A hollow shaft carries belt drive into a reducer while a steel tube full of cables, 14.29 mm outside, passes through its middle untouched; the tube turns slowly with the next link. Measure from the reducer's input face, positive into the reducer.

- Belt pulley, 19 mm D-bore: −78.6 to −71. Its M3 set screw bears on the shaft's flat at −75.3. A motor plate lies at −80.
- Two 6804 bearings (20 × 32 × 7): −67 to −60 and −12 to −5.
- Lip seal 20 × 32 × 5: −4 to 1.
- Wave generator, 19 mm D-bore: 2.5 to 11.
- Lip seal 18 × 24 × 3 in the output: 28 to 31. The next link's floor is at 37.

Both D-bores have their flat 9.03 mm from the axis, and are set on the shaft with retaining compound. Torque peaks at 1.2 N m and speed at 3,540 rpm; the belt pulls up to 100 N. Grease fills the reducer between the seals. 600 a year.

The tube inside and the bearings outside leave little wall. A 16 mm bore keeps 0.85 mm clear of the tube all round. Outside, the diameters step down from a 23.4 mm middle, against which both bearings seat, to 20.01 mm journals, 18.98 mm under pulley and wave generator, and 17.96 mm under the last seal.

The wall is 1 mm at the flats and at the seal end. Torque hardly loads it: 1,200 N mm on the 18.98 × 16 mm section is 1.8 MPa. The pulley's set screw can: at the usual 0.9 N m it presses with about 1,500 N, which as a load on a free ring, 8 mm long and 1 mm thick, gives some 3,000 MPa and dents the flat. Tighten it to 0.1 N m at most, for 170 N and about 340 MPa; the compound holds the pulley. What the thin wall needs is to stay round and to resist wear under two lips, so it is 42CrMo4, drilled through, turned, nitrided, and ground on the journals and seal tracks. The lips run at up to 3.7 m/s and want 45 HRC or more, where the steel as bought has about 30; nitriding 0.2 mm deep to 550 HV gives that and hardly warps the wall.

The bearings' middles are 55 mm apart, against 12 mm of overhang to the belt. The shaft ends at 32, 1 mm past the output seal and 5 mm short of the next link.

The part in CadQuery (millimetres):

```python
"""J4 input shaft. Z points into the reducer, whose input face, the brief's zero, lies at Z = R4_Z = 130."""

import cadquery as cq

B6804_BORE, B6804_D, B6804_WIDTH = 20, 32, 7
SLIP = 0.04
NIP = 0.01
SPIGOT = 1.5
FLAT = 0.5
R4_LENGTH = 37
R4_OUT_T = 10
ROLL_BORE = 16
ROLL_SEAL = (18, 24, 3)
PULLEY_BORE = 19
PULLEY_GAP = 0.4
PULLEY_FLANGE = 1
SHELF_Z = 50
R4_Z = 130
CARRIER_T = 5
CARRIER_END = 61


def stepped(start, outer, inner=(), lead=0.4):
    """The half section of a turned piece, as (r, z): outer and inner are (diameter, up to z) from start; corners that stand out are chamfered."""
    def walk(steps):
        ends = [start] + [z for _, z in steps]
        return [(d / 2, z) for (d, _), pair in zip(steps, zip(ends, ends[1:])) for z in pair]
    points, section = walk(outer) + walk(inner or [(0, outer[-1][1])])[::-1], []
    for a, p, b in zip(points[-1:] + points, points, points[1:] + points[:1]):
        back, on = cq.Vector(*a) - cq.Vector(*p), cq.Vector(*b) - cq.Vector(*p)
        size = round(min(lead, 0.3 * back.Length, 0.3 * on.Length), 2)
        if p[0] and on.cross(back).z > 0 and size >= 0.15:
            section += [(cq.Vector(*p) + v.normalized() * size).toTuple()[:2] for v in (back, on)]
        else:
            section.append(p)
    return section


SHOULDER = round(B6804_BORE + 0.28 * (B6804_D - B6804_BORE), 1)  # meets the inner ring only
JOURNAL = B6804_BORE + NIP  # within k5
ROLL_BEARINGS = (CARRIER_END + 2, R4_Z - CARRIER_T - B6804_WIDTH)
ROLL_SHAFT = (SHELF_Z + PULLEY_GAP + PULLEY_FLANGE, R4_Z + 11)
ROLL_SEAL_AT = R4_Z + R4_LENGTH - R4_OUT_T + 1
ROLL_END = ROLL_SEAL_AT + ROLL_SEAL[2] + 1
ROLL_FLATS = ((ROLL_SHAFT[0], ROLL_SHAFT[0] + 8), (R4_Z + 2, ROLL_SHAFT[1]))


def roll_shaft_section():
    low, high = ROLL_BEARINGS
    end = PULLEY_BORE - 0.02
    return stepped(ROLL_SHAFT[0], [(end, low - 1), (JOURNAL, low + B6804_WIDTH), (SHOULDER, high), (JOURNAL, R4_Z + SPIGOT), (end, ROLL_SHAFT[1]), (ROLL_SEAL[0] - SLIP, ROLL_END)],
                   [(ROLL_BORE, ROLL_END)], 0.3)


def make_roll_shaft():
    shaft = cq.Workplane("XZ").polyline(roll_shaft_section()).close().revolve(360, (0, 0, 0), (0, 1, 0))
    for z0, z1 in ROLL_FLATS:
        flat = cq.Workplane("XY").box(11, 18, z1 - z0, centered=(False, True, False))
        shaft = shaft.cut(flat.translate((PULLEY_BORE / 2 - FLAT, 0, z0)))
    return shaft


result = make_roll_shaft()
```
